In the bed of a floor track, two steel box beams run side by side, 203 mm high, with their inner faces 528.4 mm apart and their undersides 19 mm above the floor. Their edges are rounded to a radius of 12.7 mm. This part ties them together. A sheet-metal cable trough rests on top of it, held by an M6 screw 62 mm to one side of the track's centreline, in a slot 14 mm long that runs along the track, and must lie no higher than 62 mm above the floor to leave room for an energy chain. The drive pushes one beam outward with up to 0.8 kN, 200 mm above the floor. We need 360 a year.

The part has 43 mm of height between the beams' underside and the trough, so a flat rectangular tube suits: 101.6 x 38.1 x 4.76 in S355, lying on its wide side. Its top then stands 57 mm above the floor.

The outward push acts about 162 mm above the tube's middle. Even if one tube took it all, that is 130 N m on a section modulus of 14,200 mm³, or 9 MPa. The width gives long welds to the beams, which keep the bed square. The tube's underside is level with the beams', so their rounded edges leave a gap of 3 to 13 mm at its bottom wall. A plain fillet won't bridge that: the seam must be filled as a groove weld, with the bed turned over and before its feet are welded on. At four of a track's six such tubes, a foot plate under the beam reaches 9 mm past its inner face and would cover the seam; there the weld is ground flush first, so that the plate lies flat.

It is sawn to 528.4 mm and needs no other shaping. One M6 thread goes through the top wall, 62 mm from the middle; 4.76 mm of wall gives nearly five turns, enough for a sheet trough. It is drilled and tapped before welding, so that it vents the tube while the ends are welded shut. The trough's slots take up what the welding shifts along the track.

CAD program (FreeCAD, mm):

```python
"""Cross tube, drawn about its own middle: x runs across the track from its centreline, y along the track, and z = 0 lies 38.1 above the floor."""

import FreeCAD as App
import Part
from FreeCAD import Vector

RAIL_X = 315
BEAM_W = 101.6
BEAM_IN = RAIL_X - BEAM_W / 2
CROSS_W = 101.6
CROSS_H = 38.1
CROSS_WALL = 4.76
TROUGH_X = 62
CROSS_THREAD = 6  # tapped through the top wall


def rounded_bar(w, h, r, length):
    bar = Part.makeBox(length, w, h, Vector(-length / 2, -w / 2, -h / 2))
    long_edges = [e for e in bar.Edges if e.BoundBox.XLength > length / 2]
    return bar.makeFillet(r, long_edges)


def tube(w, h, wall, length):
    """Rectangular tube about the x axis; w lies along y."""
    outside = rounded_bar(w, h, 2 * wall, length)
    inside = rounded_bar(w - 2 * wall, h - 2 * wall, wall, length)
    return outside.cut(inside)


# The cutter runs past both faces of the top wall
thread = Part.makeCylinder(CROSS_THREAD / 2, 2 * CROSS_WALL, Vector(TROUGH_X, 0, CROSS_H / 2 - 1.5 * CROSS_WALL))

result = tube(CROSS_W, CROSS_H, CROSS_WALL, 2 * BEAM_IN).cut(thread)
Part.show(result)
```
